At each end of a rail shuttle a sheet cover and an upright control panel need a support on their left side, joined to the chassis's end plate. Taking that plate's outer face, the floor and the car's centre line as datums, the bumper tube's top is 84 mm up; the cover's underside is 278 mm up, with M4 screws 20 and 47 mm out and 286 mm across; the panel's back is 83 mm out, with M4 screws 132 and 198 mm up and 290 mm across. A corner housing begins 318 mm across, a 4 mm lamp lead must pass into it 24 mm out and 128 mm up, a 1,000 N foot near the cover's edge lands mostly on this support, and 120 are made a year.

Two faces at right angles have to be held from a third, which is one flat blank with two folds. I use 3 mm S235, laser-cut, folded and welded to the end plate, with its foot on the bumper tube.

The web stands with its outer face at 312 mm, 6 mm clear of the housing. Both flanges turn inward to reach the screws. The top one ends 38 mm from the web's outer face, so the foot's load acts close to the web. It stops 58 mm out and the front one 208 mm up, so the two folds never meet in the corner.

An M4 thread in 3 mm would have only four turns. The flanges therefore get 5.4 mm holes for press-in nuts. The lead passes through an 18 mm hole, which leaves room for a grommet.

The part in FreeCAD (millimetres):

```python
"""Left cheek. Carries an end cover and its panel."""

import math
import FreeCAD as App
import Part
from FreeCAD import Vector

SKIN_T = 2
BRACKET_T = 3
CLINCH = {3: (4.2, 6.3, 1.5), 4: (5.4, 7.9, 2), 5: (6.4, 8.7, 2)}  # self-clinching nuts in sheet: hole, body, height
BUMPER, BUMPER_Z = (70, 50, 3, 6), 59  # EN 10219 tube
PANEL_U = 85
PANEL_SCREWS = (290, (132, 198))
COVER_Z = 280
COVER_SCREWS = (286, (20, 47))
CHEEK_V, CHEEK_HOLE = 312, (24, 128)
CHEEK_GROMMET = (18, 10)
X, Y, Z = Vector(1, 0, 0), Vector(0, 1, 0), Vector(0, 0, 1)


def cut_holes(piece, points, d, depth, direction):
    """Holes from the points into the piece. Threads are drawn at their major diameter."""
    return piece.cut([Part.makeCylinder(d / 2, depth, p, direction) for p in points])


def flange(at, out, up, run, leg, t):
    """Bends a leg onto a sheet's edge, inside radius one thickness.

    The edge starts at a corner on the underside and follows run; out leads out of the sheet, up through it.
    """
    hinge = at + up * (2 * t)
    middle = (out - up) * math.sqrt(0.5)
    inner, outer = hinge + out * t, hinge + out * (2 * t)
    section = Part.Wire([
        Part.Arc(at, hinge + middle * (2 * t), outer).toShape(),
        Part.LineSegment(outer, outer + up * leg).toShape(),
        Part.LineSegment(outer + up * leg, inner + up * leg).toShape(),
        Part.LineSegment(inner + up * leg, inner).toShape(),
        Part.Arc(inner, hinge + middle * t, at + up * t).toShape(),
        Part.LineSegment(at + up * t, at).toShape(),
    ])
    return Part.Face(section).extrude(run)


t, foot = BRACKET_T, BUMPER_Z + BUMPER[1] / 2
crown, front = COVER_Z - SKIN_T, PANEL_U - SKIN_T

points = [(0, foot), (64, foot), (front - 2 * t, 122), (front - 2 * t, 208), (58, crown - 2 * t), (8, crown - 2 * t), (0, 258)]
web = Part.Face(Part.makePolygon([Vector(x, CHEEK_V, z) for x, z in points + points[:1]])).extrude(Y * -t)
cheek = web.multiFuse([
    flange(Vector(8, CHEEK_V, crown - 2 * t), Z, -Y, X * 50, 32, t),
    flange(Vector(front - 2 * t, CHEEK_V, 122), X, -Y, Z * 86, 28, t),
]).removeSplitter()
cheek = cut_holes(cheek, [Vector(CHEEK_HOLE[0], CHEEK_V - t, CHEEK_HOLE[1])], CHEEK_GROMMET[0], t, Y)
cheek = cut_holes(cheek, [Vector(u, COVER_SCREWS[0], crown) for u in COVER_SCREWS[1]], CLINCH[4][0], t, -Z)
cheek = cut_holes(cheek, [Vector(front, PANEL_SCREWS[0], z) for z in PANEL_SCREWS[1]], CLINCH[4][0], t, -X)

result = cheek
Part.show(result)
```
